Behind the foot of a welding robot is a box for its plugs and cable loops. We need its roof and two sides. Measure from the robot's vertical axis at floor level, x forward, z up, in mm.

The base's flat rear face stands at x −190 and closes the front. An L-shaped panel closes the rest: its rear wall lies from x −272 to −270 and ends at z 160, its floor lies from z 4 to 6, and both are 266 wide, y ±133. The panel's bend has a 2 mm inside radius. Two M3 studs, pressed in from below, stand up through the roof at x −250, y −45 and −15. The robot's turret sweeps past the front edge at z 164, so stay below that.

Expect hose water, spatter and the odd boot. The piece carries nothing but itself. 400 a year.

Water lands on the roof, so roof and sides are one sheet with no seam along the top edges: a U of 2 mm DC01, laser-cut and bent twice at an inside radius of 2 mm. It needs no tooling of its own.

The U is 266 wide, flush with the panel. It stands on the panel's floor at z 6 and butts against the inner side of the rear wall at x −270, so both joints can be welded. The roof's top is at z 160, 4 mm under the turret. The front edge stops at x −190.5, which leaves 0.5 mm to the base for a bead of sealant. The lower rear corners are cut off by 3 mm to clear the radius of the panel's bend. Two Ø3 holes take the studs. Powder coat follows the welding, so that it covers the seams.

CAD program (FreeCAD, mm):

```python
"""Connector hood."""

import FreeCAD as App
import Part
from FreeCAD import Vector

BASE_BACK = -190
BOX_BACK, BOX_HALF, BOX_Z, SHEET = -272, 133, (4, 160), 2
HOOD_STUDS_AT = [Vector(-250, y, BOX_Z[1] - SHEET) for y in (-45, -15)]

x, z = BOX_BACK + SHEET, BOX_Z[0] + SHEET
length = BASE_BACK - 0.5 - x


def rounded_block(half, top, radius):
    """A block along x with its two upper long edges rounded."""
    block = Part.makeBox(length, 2 * half, top - z, Vector(x, -half, z))
    edges = [e for e in block.Edges if e.BoundBox.ZMin > top - 1 and e.BoundBox.XLength > 1]
    return block.makeFillet(radius, edges)


def opening(at, size, thick=SHEET):
    return Part.makeCylinder(size / 2, thick + 1, at - Vector(0, 0, 0.5))


def wedge_off(points, length):
    profile = Part.makePolygon(points + points[:1])
    return Part.Face(profile).extrude(Vector(0, -length, 0))


hood = rounded_block(BOX_HALF, BOX_Z[1], 2 * SHEET)
hood = hood.cut(rounded_block(BOX_HALF - SHEET, BOX_Z[1] - SHEET, SHEET))
hood = hood.cut(wedge_off([Vector(x, BOX_HALF, z), Vector(x + 3, BOX_HALF, z), Vector(x, BOX_HALF, z + 3)], 2 * BOX_HALF))

result = hood.cut([opening(at, 3) for at in HOOD_STUDS_AT])
Part.show(result)
```
